We need 400 plain bearings a year for the rocking castor beam of a transfer cart. Each one is pressed into the end of a steel hub with a 42 mm bore and carries a hardened, ground pin of 34.93 mm. Measured from the hub's end face, the bore is free for at least 50 mm inward, and a steel plate of the frame stands 5.5 mm outward; 2 mm of that must stay open, so that the beam can tip slightly without wedging. The load reaches 19 kN across the pin, while the beam rocks slowly by 2.5 degrees each way. If the beam slides along the pin, the bearing must meet the plate before the hub does. Grease comes from inside the hub, and floor dirt from outside.

Slow rocking under a high load, with grease and some dirt, suits phosphor bronze on a hardened pin. A rolling bearing would keep loading the same few rollers over such a small angle.

The bush is 40 mm long inside the hub. That gives 19,000 / (35 x 40) = 13.6 MPa, moderate for greased bronze. The outside is 42.08 mm, a 0.08 mm press in the 42 mm bore. Pressing squeezes the bore, so it is turned to 35.06 mm and closes to about 35, which leaves some 0.07 mm on the pin's diameter for grease.

A flange of 54 x 3.5 mm meets the frame's plate in place of the hub's steel end, and leaves the 2 mm of play. Seat and bore are turned in one chucking from bronze tube, so the wall is even. Chamfers of 0.5 mm lead the bush into the hub and the pin into the bush.

The model, in build123d:

```python
"""Pivot bush."""

import math
from build123d import *

LEAD_IN = 0.5
PIVOT_D = 35
BUSH_D = 42
BUSH_L = 40
BUSH_PRESS = 0.08
BUSH_FLANGE = (54, 3.5)
BUSH_BORE = PIVOT_D + 0.06  # the press closes it to the size of the pivot


def half_section(points):
    """Half of a turned shape, as (radius, z)."""
    with BuildSketch(Plane.XZ) as section:
        Polygon(*points, align=None)
    return section.sketch


def stepped(steps, lead=LEAD_IN):
    """The outline of a shaft from its end inward, for steps of (diameter, from z, to z); each begins with a lead-in."""
    return [p for d, a, b in steps for p in ((d / 2 - lead, a), (d / 2, a + math.copysign(lead, b - a)), (d / 2, b))]


BUSH_OUTSIDE = stepped([(BUSH_D + BUSH_PRESS, -BUSH_L, 0)]) + [(BUSH_FLANGE[0] / 2, 0), (BUSH_FLANGE[0] / 2, BUSH_FLANGE[1])]
BUSH_INSIDE = [(BUSH_BORE / 2 + 0.5, -BUSH_L), (BUSH_BORE / 2, 0.5 - BUSH_L), (BUSH_BORE / 2, BUSH_FLANGE[1] - 0.5), (BUSH_BORE / 2 + 0.5, BUSH_FLANGE[1])]
points = BUSH_OUTSIDE + BUSH_INSIDE[::-1]

with BuildPart() as part:
    revolve(half_section(points), Axis.Z)

result = part.part
```
